Heat from a motor drive's transistors has to get down into the motor case, in a sealed joint without a fan. Allow 2 K per watt at most between board and case, a 6 W/m K gap pad included; the pad is 1 mm thick and is pressed to 0.8.

Heights are from the case's rear face, radii from the joint's axis.
- Case: two M3 threads 10 mm apart, on a line 36 mm out, through a 5 mm floor with windings behind it; in one joint of the three they run into the deeper wall beside the windings.
- Board: its underside at 28 mm. The transistors lie between radii 26 and 40, over a width of 18 mm.
- Brake: 62 mm across, up to 16 mm high.
- Encoder ring: 50 mm across, from 17 to 25 mm, turning.
- A brake ear 8 mm wide stands 25° to one side.

We need 1,500 a year.

The transistors sit partly above the brake, so a straight post can't reach them all. I make an upside-down L, milled from 6061 flat bar.

The column is 9 × 18 mm and starts 31.5 mm from the axis, 0.5 mm outside the brake. At the top a head 7 mm deep reaches in to 26 mm, over the brake and 1 mm short of the encoder ring. The inner corner has a 3.5 mm radius for the cutter and still clears the brake's top. The height is 27.2 mm, so the pad is pressed to 0.8 mm.

The metal path has about 1 K/W. The pad adds 0.0008 / (6 × 0.000204) = 0.65 K/W, counting only the area outside the screw pockets. That makes about 1.7 of the 2 allowed, without the bolted joint at the foot, so the total is to be measured.

The screw heads sit in 6 mm pockets on a seat at 20.5 mm. An M3 × 25 then goes 4.5 mm into the case and can't touch the windings.

The part in CadQuery (millimetres):

```python
"""Arm heat sink."""

import cadquery as cq

CLEAR = {3: 3.4, 4: 4.5, 5: 5.5, 6: 6.6, 8: 9}
POST_SCREW = 3

# Arm set
brake_flange_t = 3
post_h = 25

# Heat sink
w = 18
reach = 26
inner = 31.5
outer = 40.5
head = 7
round_r = 3.5
screw_x = 36
screws = 10
seat = 20.5
pocket = 6
gap = 0.8

SINK_H = brake_flange_t + post_h - gap

sink_outline = [
    (inner, 0),
    (outer, 0),
    (outer, SINK_H),
    (reach, SINK_H),
    (reach, SINK_H - head),
    (inner, SINK_H - head),
]
sink_holes = [(screw_x, side * screws / 2) for side in (-1, 1)]

sink = (
    cq.Workplane("XZ")
    .polyline(sink_outline)
    .close()
    .extrude(w / 2, both=True)
    .edges(cq.selectors.NearestToPointSelector((inner, 0, SINK_H - head)))
    .fillet(round_r)
)

result = (
    sink.copyWorkplane(cq.Workplane("XY", origin=(0, 0, SINK_H)))
    .pushPoints(sink_holes)
    .cboreHole(CLEAR[POST_SCREW], pocket, SINK_H - seat)
)
```
